The front ring of a robot's wrist holds the last reducer in the wrist casting while the tool flange turns in front of it. Measured forward from the casting's front face, which is 65 mm across with a 50 mm bore and eight M2.5 threads on a 58 mm circle, the reducer's 50 mm flange ends 2 mm inside the bore and has six M3 clearance holes on a 44 mm circle; its 38 mm case runs on to 12.5 mm, and the 40 mm tool flange starts at 13.5 mm. A zero gauge needs a 3 mm hole 23.5 mm from the axis in the front face, in line with one of the M3 holes and midway between two M2.5 threads. The joint peaks at 11 N m, the tool flange takes 60 N sideways 27 mm in front of the casting, and bar staff wipe the ring; 1,000 a year.

Everything here is round about one axis, so the ring is turned from 6061-T6, then drilled, tumbled and anodised.

A spigot of 49.96 mm, 2 mm long, centres it in the casting and presses on the reducer's flange. Six M3 threads in its rear face draw the reducer up, so ring and drive slide into the wrist as one unit. The 38 mm bore fits round the reducer's case.

Eight M2.5 screws hold the ring to the wrist. At 11 N m each carries 11 / 0.029 / 8 = 47 N. Their circle lies so near the rim that a full counterbore would leave a wall of 1 mm at most, so the heads sit in 8 mm notches that break out at the side.

In front, a recess 41 mm across and 2.5 mm deep takes the edge of the tool flange with 0.5 mm all round, which hides the gap to the reducer. A 1.5 mm bevel takes the sharp edge off the rim.

The model, in FreeCAD:

```python
"""The front ring of the wrist. z points forward from the rear end of the spigot, 2 mm behind the casting's front face."""

import math
import FreeCAD as App
import Part
from FreeCAD import Vector

LEAD_IN = 0.4
SLIP = 0.04  # off a spigot
THROUGH = -2  # where a hole through a plate ends
PITCH = {2.5: 0.45, 3: 0.5, 4: 0.7, 5: 0.8, 6: 1, 12: 1}
CLEAR = {2.5: 2.9, 3: 3.4, 4: 4.5, 5: 5.5, 6: 6.6, 8: 9}

# Bolt circles: count, m, circle, start
GEAR_6_D, GEAR_6_FLANGE_D, GEAR_6_CASE_BOLTS = 38, 50, (6, 3, 44, 30)

ZERO_PIN = 3
J6_ZERO_R = 23.5
WRIST_D = 65
WRIST_FRONT = 43
NOSE_FRONT = 58
NOSE_BOLTS, NOSE_SPIGOT, NOSE_NOTCH, NOSE_BEVEL = (8, 2.5, 58, 22.5), 2, 8, 1.5
FLANGE_D = 40
ORIGIN = Vector(0, 0, 0)
Z = Vector(0, 0, 1)


def around(tool, bolts):
    """Copies of a tool that stands on the x axis, one for each bolt of a bolt circle."""
    count, m, circle, start = bolts
    return [tool.rotated(ORIGIN, Z, start + 360 * k / count) for k in range(count)]


def blind_hole(radius, d, core_d, top, floor, past):
    """A hole on the x axis, whose drill goes past the floor at its full diameter."""
    way = Z if floor > top else -Z
    core = core_d / 2
    start = Vector(radius, 0, floor)
    hole = Part.makeCylinder(d / 2, abs(floor - top), Vector(radius, 0, top), way)
    drill = Part.makeCylinder(core, past, start, way)
    tip = Part.makeCone(core, 0, core * math.tan(math.radians(20)), start + way * past, way)
    return hole.multiFuse([drill, tip])


def broken(profile, edges, by=LEAD_IN):
    """The profile with a chamfer at each of the corners listed."""
    points = []
    for k, point in enumerate(profile):
        ends = (profile[k - 1], profile[(k + 1) % len(profile)])
        points += [tuple(p + (q - p) * by / math.dist(point, end) for p, q in zip(point, end)) for end in ends] if k in edges else [point]
    return points


NOSE_LENGTH = NOSE_FRONT - WRIST_FRONT + NOSE_SPIGOT
NOSE = broken([
    ((GEAR_6_FLANGE_D - SLIP) / 2, 0),
    ((GEAR_6_FLANGE_D - SLIP) / 2, NOSE_SPIGOT),
    (WRIST_D / 2, NOSE_SPIGOT),
    (WRIST_D / 2, NOSE_LENGTH - NOSE_BEVEL),
    (WRIST_D / 2 - NOSE_BEVEL, NOSE_LENGTH),
    (FLANGE_D / 2 + 0.5, NOSE_LENGTH),
    (FLANGE_D / 2 + 0.5, NOSE_LENGTH - 2.5),
    (GEAR_6_D / 2, NOSE_LENGTH - 2.5),
    (GEAR_6_D / 2, 0),
], (0, 5, 8))
NOSE_SEAT = NOSE_LENGTH - 4

points = [Vector(r, 0, h) for r, h in NOSE]
piece = Part.Face(Part.makePolygon(points + points[:1])).revolve(ORIGIN, Z, 360)
# The seam lies in a notch, where it leaves the bevel whole
piece = piece.rotated(ORIGIN, Z, NOSE_BOLTS[3])

# notches for the screw heads
notch = Part.makeCylinder(NOSE_NOTCH / 2, NOSE_LENGTH - NOSE_SEAT, Vector(NOSE_BOLTS[2] / 2, 0, NOSE_SEAT))
piece = piece.cut(around(notch, NOSE_BOLTS))

# to the wrist
screw_hole = Part.makeCylinder(CLEAR[NOSE_BOLTS[1]] / 2, NOSE_SEAT - THROUGH, Vector(NOSE_BOLTS[2] / 2, 0, THROUGH))
piece = piece.cut(around(screw_hole, NOSE_BOLTS))

# J6 zero hole
zero_hole = blind_hole(J6_ZERO_R, ZERO_PIN, ZERO_PIN - 0.2, NOSE_LENGTH, NOSE_LENGTH - 4, 1)
piece = piece.cut(zero_hole.rotated(ORIGIN, Z, 90))

# J6 reducer
m = GEAR_6_CASE_BOLTS[1]
tapped_hole = blind_hole(GEAR_6_CASE_BOLTS[2] / 2, m, m - PITCH[m], 0, 6, 2.5 * PITCH[m])
piece = piece.cut(around(tapped_hole, GEAR_6_CASE_BOLTS))

result = piece
Part.show(result)
```
